Two wheel pairs on a pallet shuttle are steered by a rod, and each hangs from a horizontal plate that turns with its swivel. Taking the swivel axis at the plate's top face as datum, a round flange of 80 mm bears on top, with a 19.9 mm spigot 6 mm long and four M8 threads at ±21, ±21 mm. Below, two upright cheeks 8 mm thick and 96 mm long stand with their inner faces 68.4 mm apart, and foot guards 74 mm wide have their outer faces 80 mm ahead of and behind the axis. The rod's M8 ball joint sits on top, 96 mm from the axis toward the guide rail, square to the wheels' running direction. The pair takes up to 5.6 kN upward and the rod up to 0.5 kN. It works indoors on dusty concrete; 120 are needed a year.

The plate has two jobs: to pass the wheel load into the swivel, and to be the steering lever. I cut both as one piece from 8 mm S235. A lever welded on separately could shift and spoil the steering angle.

The load path is short. The cheeks' inner faces lie 34.2 mm from the axis and the flange reaches 40 mm, so the flange bears partly above them. The body is 96 mm wide and 172 mm long, which leaves 6 mm beyond each foot guard for a weld.

The lever tapers from 56 mm at its root to 28 mm at the tip. At the root, 500 N x 48 mm = 24 N m gives about 6 MPa. A 20.3 mm hole centres the plate on the spigot, four 9 mm holes take the screws, and an 8.2 mm hole holds the joint's screw closely. The finished fork is zinc-plated after welding.

CAD program (OpenSCAD, mm):

```openscad
// Steered plate. A fork's plate with a lever toward the rail.

$fn = 96;
eps = 0.01;

BOTH = [-1, 1];
CLEAR_8 = 9;
PIN_D = 20;
FORK_T = 8;
FORK_PLATE_W = 96;
STEERED_TOE_Y = 80;
STEER_ARM = 96;
STEER_BOSS = 14;
ROD_END_SPACER_BORE = 8.2;
SWIVEL_BOLTS = [for (a = BOTH, b = BOTH) [a * 21, b * 21]];

w = FORK_PLATE_W / 2;
l = STEERED_TOE_Y + 6;
tip = STEER_ARM + STEER_BOSS;

module holes(d, depth, points) {
    for (p = points)
        translate([p[0], p[1], -depth - eps])
            cylinder(d = d, h = depth + 2 * eps);
}

module outline(points, radius) {
    offset(r = radius) offset(delta = -radius)
        offset(r = -radius) offset(delta = radius)
            polygon(points);
}

module plate() {
    difference() {
        translate([0, 0, -FORK_T])
            linear_extrude(height = FORK_T)
                outline([
                    [w, -l], [w, l], [-w, l], [-w, 2 * STEER_BOSS],
                    [-tip, STEER_BOSS], [-tip, -STEER_BOSS],
                    [-w, -2 * STEER_BOSS], [-w, -l]
                ], 6);
        holes(PIN_D + 0.3, FORK_T, [[0, 0]]);
        holes(CLEAR_8, FORK_T, SWIVEL_BOLTS);
        holes(ROD_END_SPACER_BORE, FORK_T, [[-STEER_ARM, 0]]);
    }
}

plate();
```
